An axial fan draws moths into a greenhouse trap: at least 900 m³/h against about 65 Pa, at 1,400 rpm. Design one of its five equal blades; 1,500 are needed a year.

The blade lies on the upstream face of a steel pad, 2.5 mm thick and pitched at 30° to the fan's plane. Let x run outward along the pad, from the fan's axis, and y across it, downstream from its bend.
- The pad covers x 58 to 112 and y 0 to 21.
- Two 4 mm rivets sit at (70, 11) and (100, 11).
- The line y = 0 passes 4 mm beside the axis, 2 mm upstream of the rotor's face.
- The duct's bore is 300 mm; the motor's body behind the rotor's face has a radius of 46 mm.
- Near the duct's wall, fixed feet begin 37 mm downstream of the rotor's face.

The air is warm and wet, and moths hit the blade.

Sheet suits this: a flat root for the pad and a curve only where the air leaves. I laser-cut 1.5 mm 5052 aluminium and roll it, which needs no press tool, then anodise it against the damp.

The blade is flat up to y = 23, just past the pad's edge, so the rivets clamp flat on flat. From there it curves at a radius of 140 mm to the trailing edge and turns the air further. It widens from 47 mm at the root to about 100 mm at the tip.

The root starts at x = 54, 8 mm clear of the motor. The tip is cut so that, once pitched, it follows a radius of 147 mm and leaves 3 mm to the duct all along. Corners are rounded to 8 mm.

It weighs about 27 g. At 1,400 rpm that pulls with some 60 N, only 5 MPa on the rivet holes.

The model, in CadQuery:

```python
"""Blade. Flat where it is riveted, rolled to a camber toward the trailing edge; the rotor is balanced to G6.3 on its motor."""

import math
import cadquery as cq

RIVET_PLAY = 0.1
TIP_R = 147
HUB_T = 2.5
ARM_Y = (-24, -9)
PAD_TAB = 2.5
BLADE_PITCH = 30
BLADE_T, BLADE_ROOT, BLADE_HEEL, BLADE_LEAD, BLADE_FLAT, BLADE_TRAIL, BLADE_CAMBER_R, BLADE_CORNER = 1.5, 54, -16, -44, 23, 58, 140, 8
BLADE_RIVETS = [(70, 11), (100, 11)]
PAD_Y = ARM_Y[1] + PAD_TAB


PAD = (
    cq.Location((0, PAD_Y, HUB_T))
    * cq.Location((0, 0, 0), (1, 0, 0), BLADE_PITCH)
    * cq.Location((0, 0, -2 * HUB_T))
)


def blade_tip(y):
    """The point of the tip circle that lies at y across the blade."""
    rise = BLADE_CAMBER_R - math.sqrt(BLADE_CAMBER_R ** 2 - max(y - BLADE_FLAT, 0) ** 2)
    across = (PAD * cq.Location((0, y, rise - BLADE_T / 2))).toTuple()[0][1]
    return math.sqrt(TIP_R ** 2 - across ** 2), y


def blade_plan():
    """The blade seen square to its flat part."""
    return (
        cq.Workplane("XY")
        .moveTo(BLADE_ROOT, BLADE_FLAT + BLADE_CORNER)
        .lineTo(BLADE_ROOT, BLADE_HEEL)
        .lineTo(*blade_tip(BLADE_LEAD))
        .threePointArc(blade_tip(BLADE_FLAT / 2), blade_tip(BLADE_TRAIL))
        .close()
        .extrude(BLADE_TRAIL, both=True)
        .edges("|Z")
        .fillet(BLADE_CORNER)
    )


def camber(r, angle):
    """The point (y, z) at an angle along the camber of radius r."""
    a = math.radians(angle)
    return BLADE_FLAT + r * math.sin(a), BLADE_CAMBER_R - r * math.cos(a)


sheet = (
    cq.Workplane("YZ")
    .moveTo(2 * BLADE_LEAD, 0)
    .lineTo(BLADE_FLAT, 0)
    .threePointArc(camber(BLADE_CAMBER_R, BLADE_PITCH / 2), camber(BLADE_CAMBER_R, BLADE_PITCH))
    .lineTo(*camber(BLADE_CAMBER_R + BLADE_T, BLADE_PITCH))
    .threePointArc(camber(BLADE_CAMBER_R + BLADE_T, BLADE_PITCH / 2), (BLADE_FLAT, -BLADE_T))
    .lineTo(2 * BLADE_LEAD, -BLADE_T)
    .close()
    .extrude(TIP_R)
)

result = blade_plan().intersect(sheet).pushPoints(BLADE_RIVETS).hole(4 + RIVET_PLAY)
```
